Halfway along a 2 m wide guard, this piece stands between a top and a bottom rail, both 20 mm square and 265 mm apart, and the edges of two wire mesh panels are attached to its sides. When someone leans on one rail with 300 N, about half of that passes through it to the other. No bolts go through it. The rails close its ends, the guard is painted, and the operator sees it from the front. One is needed for each of 30 gantries a year.

With no bolt to crush it, the stile can be hollow. A 20 x 20 x 2 mm S235 tube matches the rails' depth, so mesh and rails lie in one plane. It weighs about 0.3 kg, a third of a solid bar.

Passing 150 N between rails 265 mm apart bends its ends with 150 x 265/2 = 20 N m. Over a section modulus of 0.69 cm³ that is 29 MPa.

The ends are sawn square at 265 mm and butt against the rails. Welding them seals the tube, so a 3.5 mm hole halfway up lets the heated air escape instead of blowing through the last bit of seam. It is in the rear face, where the operator doesn't see it.

The part in CadQuery (millimetres):

```python
"""Guard stile."""

import cadquery as cq

GUARD_ZS = (760, 1065)
GUARD_TUBE = 20
GUARD_WALL = 2
VENT_D = 3.5
GUARD_H = GUARD_ZS[1] - GUARD_ZS[0]


def tube(w, h, wall, length):
    """A cold-formed hollow section, EN 10219."""
    outer = cq.Workplane("XY").box(w, h, length).edges("|Z").fillet(2 * wall)
    bore = cq.Workplane("XY").box(w - 2 * wall, h - 2 * wall, length).edges("|Z").fillet(wall)
    return outer.cut(bore)


stile = (
    tube(GUARD_TUBE, GUARD_TUBE, GUARD_WALL, GUARD_H - 2 * GUARD_TUBE)
    .copyWorkplane(cq.Workplane("XZ", origin=(0, GUARD_TUBE / 2, 0)))
    .circle(VENT_D / 2)
    .cutBlind(GUARD_WALL)  # vent
)

result = stile
```
